The green button that closes a circuit breaker is a rocker on a fixed 5 mm rod. Take the rod's axis as the datum, with the window's middle as x = 0.

The cover's front face is 11 mm ahead of the axis, and the cover is 3 mm thick. Its window is 27 mm wide, from 22 mm below the axis to 5 mm above. A finger presses the lower part.

Pressing must raise a steel lever inside the mechanism by about 4 mm. The lever's flat underside lies 22.5 mm above the axis, from 15 mm behind it rearward. At rest the button must stay at least 1 mm clear of it. A return spring is anchored 10 mm behind the axis, 16.5 mm below it, at x = 6.8.

Behind the face, a steel plate at x = 12 limits the right side; the left is free to -15. A hard push of 50 N must end on the cover, not in the mechanism. Flame-retardant; 2,000 a year.

Face, hub, three arms and two stops make one injection moulding in green PC-ABS V0.

The face is 25.8 mm wide in the 27 mm window. Below it a lip reaches behind the cover, and the spring holds it there; that is the rest position. Behind the axis a nose reaches 27 mm back, with its top, at 24 mm, 1.2 mm under the lever. A turn of 16° lifts it 5.9 mm, so the lever rises about 4.7 mm. Then a horn above the hub meets the back of the cover and ends the push, so a hard finger loads the cover and not the latch.

A short third arm has a 2 mm hole for the spring's peg, 10 mm behind the axis and so straight above the anchor.

The tool parts at the middle of the arms, and everything but the peg's hole tapers by 0.5° toward both sides. Two core pins form the bore. They meet at 5.2 mm, so the button runs on that middle. The hub is 24.6 mm long, which limits its tilt to about 1°. A thin rib ties the face to the nose.

CAD program (CadQuery, mm):

```python
"""Close button, drawn about the rod's axis; the window's middle lies at x = 27, not at 0."""

import math
import cadquery as cq

DRAFT = 0.5
ORIGIN = (0, 0)
COVER_T = 3
BUTTONS_X = (-25, 27)
BUTTON_W = 27
SPRING_EYE = 2
CLOSE_SHAFT = (52, 262)
BUTTON_ROD = (11, 250)
ROCKER_Z = 10.5
CLOSE_ARM_X = 27
BUTTON_NOSES = (30, 24)
CLOSE_PUSH = 16
BUTTON_PLAY = 1.2
BUTTON_EYE = (10, 2)


def polar(about, radius, angle):
    return about[0] + radius * math.cos(math.radians(angle)), about[1] + radius * math.sin(math.radians(angle))


def bearing(start, end):
    return math.degrees(math.atan2(end[1] - start[1], end[0] - start[0]))


def carried(pivot, point, angle=0):
    """Where a lever's point lies when the lever sits on pivot, turned by angle."""
    return polar(pivot, math.hypot(*point), bearing(ORIGIN, point) + angle)


def toward(start, end, distance):
    return polar(start, distance, bearing(start, end))


def section(x):
    return cq.Workplane("YZ", origin=(x, 0, 0))


def outline(x, *corners):
    """A polygon of corners (u, v), or (u, v, radius) where they are rounded, listed anticlockwise."""
    sketch = section(x)
    for i, corner in enumerate(corners):
        tip, radius = cq.Vector(corner[:2]), corner[2] if len(corner) > 2 else 0
        run = [tip]
        if radius:
            a = (cq.Vector(corners[i - 1][:2]) - tip).normalized()
            b = (cq.Vector(corners[(i + 1) % len(corners)][:2]) - tip).normalized()
            half = math.acos(a.dot(b)) / 2
            leg = radius / math.tan(half)
            run = [tip + a * leg, tip + (a + b).normalized() * (radius / math.sin(half) - radius), tip + b * leg]
        sketch = sketch.lineTo(run[0].x, run[0].y) if i else sketch.moveTo(run[0].x, run[0].y)
        if radius:
            sketch = sketch.threePointArc(run[1], run[2])
    return sketch.close()


def lobes(x, *circles):
    """The outline drawn tight round circles (centre, radius), listed anticlockwise."""
    tangents = []
    for (a, ra), (b, rb) in zip(circles, circles[1:] + circles[:1]):
        tangents.append(bearing(a, b) - math.degrees(math.acos((ra - rb) / math.dist(a, b))))
    sketch = section(x)
    for i, (centre, radius) in enumerate(circles):
        start, end = tangents[i - 1], tangents[i]
        sweep = (end - start) % 360
        first = polar(centre, radius, start)
        sketch = sketch.lineTo(*first) if i else sketch.moveTo(*first)
        sketch = sketch.threePointArc(polar(centre, radius, start + sweep / 2), polar(centre, radius, end))
    return sketch.close()


def both_ways(parting, ends, sketch):
    """Extrudes along x from the parting toward both ends, with draft."""
    low, high = (
        section(parting).add(sketch.val()).toPending().extrude(abs(end - parting), taper=DRAFT) for end in ends
    )
    return high.union(low.mirror("YZ", (parting, 0, 0)))


def cored_bearing(parting, ends, diameter):
    """A bore along x that two tapered pins form; they meet at the parting, where it has this diameter."""
    low, high = (diameter / 2 + abs(end - parting) * math.tan(math.radians(DRAFT)) for end in ends)
    return (
        cq.Workplane("XY")
        .polyline([(ends[0], 0), (ends[1], 0), (ends[1], high), (parting, diameter / 2), (ends[0], low)])
        .close()
        .revolve(360, (0, 0, 0), (1, 0, 0))
    )


def button(x, arm, hub, reach, paddle, push):
    """A rocker on the button rod. Its own spring holds its lip behind the cover and its nose clear of the paddle that it lifts,
    so that the cover's place has no say in the latches; its horn ends the push."""
    half, nose = BUTTON_W / 2 - 0.6, (reach, paddle - BUTTON_PLAY - 3 - BUTTON_ROD[1])
    horn = carried(ORIGIN, (COVER_T + 1.5 - BUTTON_ROD[0], 24), -push)
    piece = both_ways(arm, (x - half, x + half), outline(
        arm,
        (-11, -18.5, 0.8), (-7.5, -18.5), (-7.5, -22.3), (-8, -22.6), (-8, -24.2), (-5.9, -24.2), (-5.9, -17), (-8.6, -15, 2),
        (-8.9, -11, 2), (-6.4, -5.5, 6), (-8, 0.5, 4), (-8, 4), (-10.5, 4, 2), (-10.5, 0, 4), (-8.8, -5, 8), (-11.8, -11.5, 2),
    ))
    piece = piece.union(both_ways(arm, hub, section(arm).circle(9 / 2)))
    piece = piece.union(both_ways(arm, (x - 9, x + 9), section(arm).center(-4.5, 0).rect(9, 2)))
    for i, end in enumerate(((nose, 3), (horn, 1.5), (BUTTON_EYE, 3))):
        piece = piece.union(both_ways(arm, (arm - 2, arm + 2), lobes(arm, (ORIGIN, 3.5 if i else 4.2), end)))
    rib = outline(arm, (-9, 0), (-7.8, -5.3), (-10, -11.3), (-9.5, -17.5), (-6.5, -17.5), toward(ORIGIN, nose, 12))
    piece = piece.union(both_ways(arm, (arm - 1.2, arm + 1.2), rib))
    piece = piece.cut(cored_bearing(arm, hub, 5.2))
    return piece.cut(section(arm - 2).center(*BUTTON_EYE).circle(SPRING_EYE / 2).extrude(4))


result = button(BUTTONS_X[1], CLOSE_ARM_X, (14, 38.6), BUTTON_NOSES[1], CLOSE_SHAFT[1] + ROCKER_Z, CLOSE_PUSH)
```
